In this support pole a jack pushes up a tube, and an extension is pinned inside it at one of two heights. The job is the outer tube.

Heights are from its lower end. It stands on a 42 mm shoulder, and a 38.2 mm plug reaches 12 mm up inside it. The extension is 38 mm outside, with 8.5 mm cross holes 10 mm and 175 mm above its own lower end; either may be used, and it must never touch the plug. The pin is 8 mm in diameter, with 46.5 mm from its head to the hole for its clip.

At least 150 mm of extension must stay inside, even if it merely rests on top of the pin. Thrust is 1.7 kN. Bending is 320 N m at the lower end and falls by 0.2 N m for each millimetre up. Both tubes are coated, for damp rooms. Plan for 20,000 a year.

The extension's lower setting fixes the pin hole. At 188 mm up, it leaves the extension's end at 13 mm, 1 mm above the plug. Under thrust the pin's play in the two tubes' holes takes up 0.5 mm of that, so 0.5 mm is left. The tube is 359 mm long, which puts the hole 171 mm below the rim: an extension that stands on the pin still has 167 mm inside.

I use S355 tube, 42 × 1.7 mm. The 38.6 mm bore gives 0.6 mm of play, which leaves room for the coating. The weakest section is at the hole, where about 280 N m on 1,570 mm³ gives 180 MPa. The 42 mm outside matches the shoulder and leaves 4.5 mm between tube and clip hole.

The play depends on the bore, so the tube is bought drawn to size. It is sawn and then drilled 8.5 mm through both walls at once, so that the holes line up. The holes' height above the lower end is held to +0.4/0 mm here and to 0/−0.4 mm in the extension. Errors in drilling then only widen the gap, and its 0.5 mm is left for the coating and the plug's own tolerance. It is welded to its shoulder, then zinc plated and powder coated.

The part in FreeCAD (millimetres):

```python
"""Upper tube."""

import FreeCAD as App
import Part
from FreeCAD import Vector

UPPER_D, UPPER_L = 42, 359
SLIDE_WALL = 1.7  # upper tube and extension are drawn to their bores, for 0.6 of play before coating
EXTENSION_IN = 181  # at its upper setting
HOLE_D = 8.5
HOLE_END = 10  # from the extension's lower end; the pin sits deep, so that an extension that merely stands on it still has over 150 inside
UPPER_HOLE = UPPER_L - EXTENSION_IN + HOLE_END

pin_hole = Part.makeCylinder(
    HOLE_D / 2, 2 * UPPER_D, Vector(0, -UPPER_D, UPPER_HOLE), Vector(0, 1, 0)
)

outer = Part.makeCylinder(UPPER_D / 2, UPPER_L)
bore = Part.makeCylinder(UPPER_D / 2 - SLIDE_WALL, UPPER_L)

result = outer.cut(bore).cut(pin_hole)
Part.show(result)
```
